Tracked robots run on pairs of wheels, one each side of a sprung arm, with the track's guide teeth passing between. Design one wheel of a pair; distances are from the track's middle. Guide teeth reach out to 18 mm. The wheel slides on a 20 mm axle that ends at 41.5 mm, and is clamped endwise against a turning bearing ring whose face is at 16 mm and whose outside is 27 mm; the fixed ring around it must not be touched. A rubber tyre, 114 mm inside, is bonded on from 20 to 46 mm.

On a kerb one pair may take half the robot's weight, 600 N. Mud and grit get everywhere. At twelve per robot, we make 600 a year.

Each wheel takes 300 N, so mass and mud matter more than strength. I turn it from 6061 bar, mill the windows and hard anodise it against grit.

The rim is 114 mm outside, 26 mm wide and 4 mm thick, and starts at 20 mm, 2 mm clear of the guide teeth. A 26 mm boss reaches in to the bearing and touches only the ring that turns. The hub ends at 42 mm, half a millimetre past the axle, so an end cap clamps the wheel and not the axle.

A 7 mm web joins hub and rim. Eight windows leave spokes 6 mm wide and let mud fall through. If one spoke alone took the load, it would see 300 / (6 × 7) = 7 MPa of compression. The web's middle lies 5.5 mm outside the tyre's, which adds 300 × 5.5 / (6 × 7² / 6) = 34 MPa of bending. That makes 41 MPa, where 6061-T6 yields at about 240 MPa. The web lies toward the outer side, where the cutter reaches it easily.

The model, in FreeCAD:

```python
"""Road wheel."""

import math

import FreeCAD as App
import Part
from FreeCAD import Vector

LEAD_IN = 0.5
WHEEL_IN, WHEEL_OUT, TYRE_T = 20, 46, 8
ROAD_D = 130
SWING_HALF = 16
HUB_HALF = 42


def polar(r, angle, z=0):
    return Vector(r * math.cos(math.radians(angle)), r * math.sin(math.radians(angle)), z)


def sector(r0, r1, start, end, r, spoke, low, high):
    """A window between two radii and two angles, less half a spoke at each side, with round corners."""
    inner, outer = [
        [polar(radius, a, low) for a in (
            start + math.degrees(math.asin(spoke / 2 / radius)),
            (start + end) / 2,
            end - math.degrees(math.asin(spoke / 2 / radius)),
        )]
        for radius in (r0, r1)
    ]
    wire = Part.Wire([
        Part.Arc(*outer).toShape(),
        Part.LineSegment(outer[2], inner[2]).toShape(),
        Part.Arc(*inner[::-1]).toShape(),
        Part.LineSegment(inner[0], outer[0]).toShape(),
    ])
    window = Part.Face(wire).extrude(Vector(0, 0, high - low))
    corners = [e for e in window.Edges if e.BoundBox.ZLength > (high - low) / 2]
    return window.makeFillet(r, corners)


def half_section(points):
    """A face in the xz plane from corners (diameter, z) or (diameter, z, chamfer)."""
    out = []
    for before, here, after in zip([points[-1], *points], points, [*points[1:], points[0]]):
        p, *others = [Vector(q[0] / 2, 0, q[1]) for q in (here, before, after)]
        if len(here) > 2:
            out += [p + (q - p).normalize() * here[2] for q in others]
        else:
            out.append(p)
    return Part.Face(Part.makePolygon(out + [out[0]]))


def turned(*points):
    return half_section(points).revolve(Vector(0, 0, 0), Vector(0, 0, 1), 360)


def spoke_windows(count, r0, r1, spoke, low, high, r=3.5):
    return [sector(r0, r1, 360 * k / count, 360 * (k + 1) / count, r, spoke, low, high) for k in range(count)]


d = ROAD_D

rim_d = d - 2 * TYRE_T
wheel = turned(
    (20, SWING_HALF, LEAD_IN),
    (26, SWING_HALF),
    (26, WHEEL_IN),
    (32, WHEEL_IN),
    (32, 35),
    (rim_d - 8, 35),
    (rim_d - 8, WHEEL_IN),
    (rim_d, WHEEL_IN, LEAD_IN),
    (rim_d, WHEEL_OUT, LEAD_IN),
    (rim_d - 8, WHEEL_OUT),
    (rim_d - 8, HUB_HALF),
    (20, HUB_HALF),
)
result = wheel.cut(spoke_windows(8, 20, rim_d / 2 - 5, 6, WHEEL_IN, WHEEL_OUT))
Part.show(result)
```
